This upright carries the hinges of an air shower's outward-opening door. Dimensions are in mm from its foot, the side box it stands against, and the outer face.

- It stands on the base; the roof lies 1960 up. The side box's face is 70 deep; its front corner is rounded and its last 14 step back by 4, and silicone fills both gaps. Four brackets inside the upright hold it there.
- Door leaf: 40 thick, flush with the outer face, its edge 42 from the side box. Keep a 5 gap. Behind the leaf a seal 10 wide needs a stop, 5 from the leaf.
- Hinges: centred 178, 1321 and 1699 up. Each fixed half is 100 high, 3 thick, reaches 28 behind the outer face, and lies on a 3 mm plate, 140 high, inside the upright. The moving half stands 2.2 proud of the leaf's edge.

A 300 N shove at full swing levers on the door's stop, 110 from the hinge line: 300 × 644/110 - 300 = 1.46 kN on the hinges, mostly the top one. It is wiped with isopropanol. 800 a year.

One folded section can give the face, the rebate and the stop. I use 1.2 mm DC01, laser cut, bent and powder coated, 1960 mm long. Its open side is closed by the side box, with silicone along both edges, and its bends have 2.5 mm inside radius, easy to wipe.

The face is 37 mm wide, which leaves the 5 mm gap to the leaf. The rebate is 45 mm deep: 40 for the leaf and 5 for the seal. An 18 mm step then forms the stop that carries the seal, and the section ends at the full 70 mm depth.

At each hinge a notch 100.6 mm high and 28.3 mm deep lets the hinge half through to its plate. On the surface, its 3 mm and the moving half's 2.2 mm would make 5.2 mm, too much for the gap. Sunk by the sheet's 1.2 mm, they clear each other by 1 mm. The notch also takes away the front bend, so the hinge can pass out to its pin.

The plates overlap each notch by about 20 mm above and below, and carry the hinge load into whole sheet there.

The part in CadQuery (millimetres):

```python
"""Hinge jamb."""

import cadquery as cq

DEPTH = 1000
ROOM_W = 790
ROOM_D = 860
BASE_H = 55
T_FRAME = 1.2
FRAME_R = 2.5
X_ROOM = ROOM_W / 2
FRAME_D = (DEPTH - ROOM_D) / 2
LEAF_W, LEAF_Z, DOOR_GAP = 706, (62, 1973), 5
LEAF_T = 40
STOP_W = 18
X_JAMB, Z_HEAD = LEAF_W / 2 + DOOR_GAP, LEAF_Z[1] + DOOR_GAP
FRAME_W, REBATE = X_ROOM - X_JAMB, LEAF_T + DOOR_GAP
Z_ROOF = Z_HEAD + FRAME_W
HINGE_Z = (233, 1376, 1754)
HINGE_L = 100
HINGE_W = 37
HINGE_OUT = 9


def frame_block(inset):
    """Solid rebated block, its outline set in from the outside of the frame."""
    height = Z_ROOF - BASE_H
    jamb, stop = FRAME_W - inset, FRAME_W + STOP_W - inset
    front, rebate, back = inset, REBATE + inset, FRAME_D - inset
    outer_r = FRAME_R + T_FRAME - inset
    return (
        cq.Workplane("XY")
        .polyline([(0, front), (jamb, front), (jamb, rebate), (stop, rebate), (stop, back), (0, back)])
        .close()
        .extrude(height)
        .edges("|Z and >X")
        .fillet(outer_r)
        .edges(cq.selectors.NearestToPointSelector((jamb, front, height / 2)))
        .fillet(outer_r)
        .edges(cq.selectors.NearestToPointSelector((jamb, rebate, height / 2)))
        .fillet(FRAME_R + inset)
    )


MORTISE = (HINGE_W - HINGE_OUT + 0.3, HINGE_L + 0.6)  # deep, high

mortises = (
    cq.Workplane("XY")
    .pushPoints([(FRAME_W, 0, z - BASE_H) for z in HINGE_Z])
    .box(2 * (FRAME_R + T_FRAME), 2 * MORTISE[0], MORTISE[1])
)

result = frame_block(0).cut(frame_block(T_FRAME)).cut(mortises)
```
